The radiator of a standby generator blows out through one end of the housing. Design the grille that closes this end and protects the core from knocks, while it lets 439 m³/min of warm air out.

Datum: mid-width, level with the skid's top, in the outer face of the two posts beside the opening. The posts offer flat faces of 2 mm sheet from 560 to 621 mm either side. A beam closes the end from 1,270 mm upward. The core is 1,100 mm square, with its middle 740 mm up and its face 87 mm behind the datum plane. A foam strip, 1,056 mm long, presses on the grille's back between heights of 160 and 176 mm. It stops hot air from turning back under the core, so it needs an unbroken surface.

The grille stands in all weathers and must come off for cleaning the core. Yearly need: 400.

Air wants the grille open, and the foam strip wants it closed low down. A flat plate can do both: 2 mm DC01, 1,220 x 1,270 mm, laser-cut and powder-coated. At 400 a year the slots need no press tool.

There are 88 slots of 262 x 40 mm, in four columns and 22 rows. They open 0.92 m², so 7.3 m³/s leaves at about 8 m/s. Between the rows stand bars 8 mm high, and webs of 10 mm between the columns keep each bar short.

The slots begin 185 mm up, just below the core's lower edge at 190 mm. The plate under them stays whole, and the foam strip seals there with 9 mm to spare. At the sides they end 21 mm before the posts.

The plate's edges lie 610 mm from the middle, on the posts' flat faces. Six tapping screws through 7.5 mm holes hold it, and come out from outside when the core is cleaned.

The model, in FreeCAD:

```python
"""Radiator grille. The origin is at the plate's mid-height, 635 mm above the brief's datum; x points out of the housing, z up."""

import FreeCAD as App
import Part
from FreeCAD import Vector

X = Vector(1, 0, 0)
SIDES = (-1, 1)
HALF = 635
SHEET = 2
WALL_H = 1270
GRILLE_HALF, GRILLE_SCREW_Y, GRILLE_SCREW_PITCH = HALF - 25, HALF - 45, 570
GRILLE_SLOT_L, GRILLE_SLOT_H, GRILLE_WEB, GRILLE_SLOT_ZS = 262, 40, 10, range(-450, 580, 48)
TAP_CLEAR = 7.5


def drill(screws, d, depth):
    """Holes under the heads of screws."""
    return [Part.makeCylinder(d / 2, depth, screw, -X) for screw in screws]


GRILLE_SCREWS = [Vector(SHEET, s * GRILLE_SCREW_Y, GRILLE_SCREW_PITCH * n) for s in SIDES for n in (-1, 0, 1)]

grille = Part.makeBox(SHEET, 2 * GRILLE_HALF, WALL_H, Vector(0, -GRILLE_HALF, -WALL_H / 2))
corners = [e for e in grille.Edges if e.BoundBox.XLength > SHEET / 2 and e.Length < 2 * SHEET]
grille = grille.makeFillet(5, corners)

slots = [
    Part.makeBox(
        SHEET, GRILLE_SLOT_L, GRILLE_SLOT_H,
        Vector(0, (GRILLE_SLOT_L + GRILLE_WEB) * (n - 1.5) - GRILLE_SLOT_L / 2, z),
    )
    for n in range(4)
    for z in GRILLE_SLOT_ZS
]
grille = grille.cut(slots + drill(GRILLE_SCREWS, TAP_CLEAR, SHEET))

result = grille
Part.show(result)
```
